First gear of a small toy drive, fixed to the motor's shaft. Distances run along the shaft from the motor's face.

- Shaft: 2 mm, knurled, end at 9.5. The motor's bearing stands out to 1.6.
- Driven gear: acetal, 29 teeth, module 0.5, 20 degrees, profile shift −0.3; its face lies from 8.4 to 10.4; centres 10.25 mm apart. It is to turn at 12/29 of the motor's speed.
- Gearcase roof: at 11.0.
- Running: 0.6 mN m at 10,000 rpm; stalled: 1.9 mN m. Greased, closed case.
- Its place on the shaft must come out right without a gauge.
- One per toy; 100,000 toys a year.

The ratio and the centre distance give 12 teeth. So few would be undercut at the root, so I shift the profile out by 0.3, which the wheel's −0.3 balances. The outside comes to 7.2 mm.

Loads are tiny: 1.9 / 3 = 0.6 N on a tooth at stall. Speed matters more, about 3 m/s at the pitch line, so I choose nylon to run against the acetal wheel.

The bore is 1.97 mm, a 0.03 press that the knurl bites into, with 1.5 mm of plastic left under the teeth. It is blind and 4 mm deep. Pushed home, it stops on the shaft's end and the gear spans 5.5 to 10.5 mm, which covers the wheel and clears the roof by 0.5. Moulding suits this: the gate sits in the middle of the closed end, so no weld line crosses the stressed hub.

CAD program (FreeCAD, mm):

```python
"""Motor pinion. Its bore is blind, and stops on the end of the shaft.

z = 0 is the open end, 5.5 from the motor's face. CASE_SEAM and PINION_FOOT place the motor's face and this open end from the toy's middle.
"""

import math
import FreeCAD as App
import Part
from FreeCAD import Vector

CHAMFER = 0.3
AXLE_D = 2
MODULE = 0.5
MOTOR_PINION = 12
SHIFT = 0.3
BACKLASH = 0.08
ROOT_FILLET = 0.15
MOTOR_SHAFT = 9.5
CASE_SEAM = 8
PINION_LONG = 5
PRESS = 0.03


def lead_in(at, d, z, way):
    """The chamfer at the mouth of a bore that starts at z and runs that way."""
    return Part.makeCone(d / 2 + CHAMFER, d / 2 - 0.1, CHAMFER + 0.1, Vector(*at, z), Vector(0, 0, way))


def teeth(count):
    """Involute teeth of 20 degrees with rounded roots; pinions are shifted out and topped, wheels shifted in, and the first tooth points along x."""
    (shift, addendum), pressure = (SHIFT, 0.9) if count <= MOTOR_PINION else (-SHIFT, 1), math.radians(20)
    pitch = MODULE * count / 2
    base, tip, root = pitch * math.cos(pressure), pitch + MODULE * (addendum + shift), pitch + MODULE * (shift - 1.25)
    involute = lambda a: math.tan(a) - a
    half = lambda r: (MODULE * (math.pi / 2 + 2 * shift * math.tan(pressure)) - BACKLASH / 2) / (2 * pitch) + involute(pressure) - involute(math.acos(min(base / r, 1)))
    at = lambda r, a: Vector(r * math.cos(a), r * math.sin(a), 0)
    radii = [base + (tip - base) * (k / 4) ** 1.5 for k in range(5)]
    # The root fillet touches the radial flank at radius foot, and the root circle at the angle turn from the flank
    foot = math.sqrt((root + ROOT_FILLET) ** 2 - ROOT_FILLET ** 2)
    turn = math.asin(ROOT_FILLET / (root + ROOT_FILLET))
    edges = []
    for k in range(count):
        middle, step = k * math.tau / count, math.tau / count
        sides = []
        # Each tooth is drawn counterclockwise: up its first side, over the tip and down its second side
        for way in (-1, 1):
            side = middle + way * half(root)
            start, end = at(root, side + way * turn), at(foot, side)
            centre = at(root + ROOT_FILLET, side + way * turn)
            inward = (start + end) * 0.5 - centre
            bend = centre + inward * (ROOT_FILLET / inward.Length)
            fillet = Part.Arc(*[start, bend, end][::-way])
            line = Part.LineSegment(*[end, at(base, side)][::-way])
            flank = Part.BSplineCurve()
            flank.interpolate([at(r, middle + way * half(r)) for r in radii][::-way])
            sides.append([curve.toShape() for curve in [fillet, line, flank][::-way]])
        edges += sides[0]
        edges.append(Part.Arc(at(tip, middle - half(tip)), at(tip, middle), at(tip, middle + half(tip))).toShape())
        edges += sides[1]
        edges.append(Part.Arc(at(root, middle + half(root) + turn), at(root, middle + step / 2), at(root, middle + step - half(root) - turn)).toShape())
    return Part.Face(Part.Wire(edges))


def toothed(count, z0, z1):
    return teeth(count).translated(Vector(0, 0, z0)).extrude(Vector(0, 0, z1 - z0))


def gear_bore(d, z0, z1):
    return [Part.makeCylinder(d / 2, z1 - z0, Vector(0, 0, z0)), lead_in((0, 0), d, z0, 1)]


PINION_FOOT = CASE_SEAM + MOTOR_SHAFT + 1 - PINION_LONG

gear = toothed(MOTOR_PINION, 0, PINION_LONG)
for tool in gear_bore(AXLE_D - PRESS, 0, CASE_SEAM + MOTOR_SHAFT - PINION_FOOT):
    gear = gear.cut(tool)

result = gear
Part.show(result)
```
